- The last stop of a robot's main turning axis. It hangs from an iron ear on the turning column and meets a fixed lug.
- Datum: the ear's lower face. Above it is a socket, 30 mm bore and 36 mm deep, with an M6 set screw from the side.
- The lug begins 50 mm below the datum; the deck it stands on is 80 mm below.
- A polyurethane sleeve, 32 mm outside, 22 mm bore and 26 mm long, goes between pin and lug.
- The drive can push with 10.9 kN: no lasting bend.
- A full-speed run brings 540 J: the castings must survive, and the pin may be spent.
- To change it, it drops onto a trough floor 117 mm below the datum and leaves sideways through a slot 64 mm wide, even when bent.
- 150 a year, plus spares.

The pin must be strong enough for the drive and weak enough to save the castings, so it is turned from S355 bar and left soft.

The sleeve fills the last 26 mm of a 74 mm overhang, on a 21.9 mm neck. It meets the lug from 50 to 74 mm down, so the force acts at 62 mm. At the socket's mouth 10.9 kN gives 676 N m, or 255 MPa on 30 mm: below yield. The root gives way fully at about 1,600 N m, and 540 J then bend it by 540/1,600 rad, roughly 19°. The neck, with only 14 mm of lever, stays straight.

The whole pin is 110 mm long, 7 mm less than the drop, so it clears the ear. Bent, it is about 55 mm across with its sleeve and passes the slot.

The shank is plain, and the set screw bears on it at any angle. Blackening keeps off rust.

The model, in CadQuery:

```python
"""J1 stop pin, drawn upside down: z = 0 is the ear's lower face, and +z points down, away from the socket."""

import cadquery as cq

PLAY, LARGE_PLAY = 0.03, 0.08  # off a spigot's diameter, up to 80 and over


def spigot_r(d):
    return (d - (LARGE_PLAY if d > 80 else PLAY)) / 2


STOP_PIN_D = 30
STOP_SOCKET = 36
STOP_OVERHANG = 74
J1_BUFFER = (32, 22, 26)  # polyurethane: outside, bore, length

STOP_PIN_R, STOP_SHOULDER = spigot_r(STOP_PIN_D), STOP_OVERHANG - J1_BUFFER[2]

pin = (
    cq.Workplane("XY", origin=(0, 0, -STOP_SOCKET))
    .circle(STOP_PIN_R)
    .extrude(STOP_SOCKET + STOP_SHOULDER)
    .faces("<Z").edges().chamfer(1)
    .faces(">Z").edges().chamfer(0.5)
)

spigot = (
    cq.Workplane("XY", origin=(0, 0, STOP_SHOULDER))
    .circle((J1_BUFFER[1] - 0.1) / 2)
    .extrude(J1_BUFFER[2])
    .faces(">Z").edges().chamfer(1)
)

result = pin.union(spigot)
```
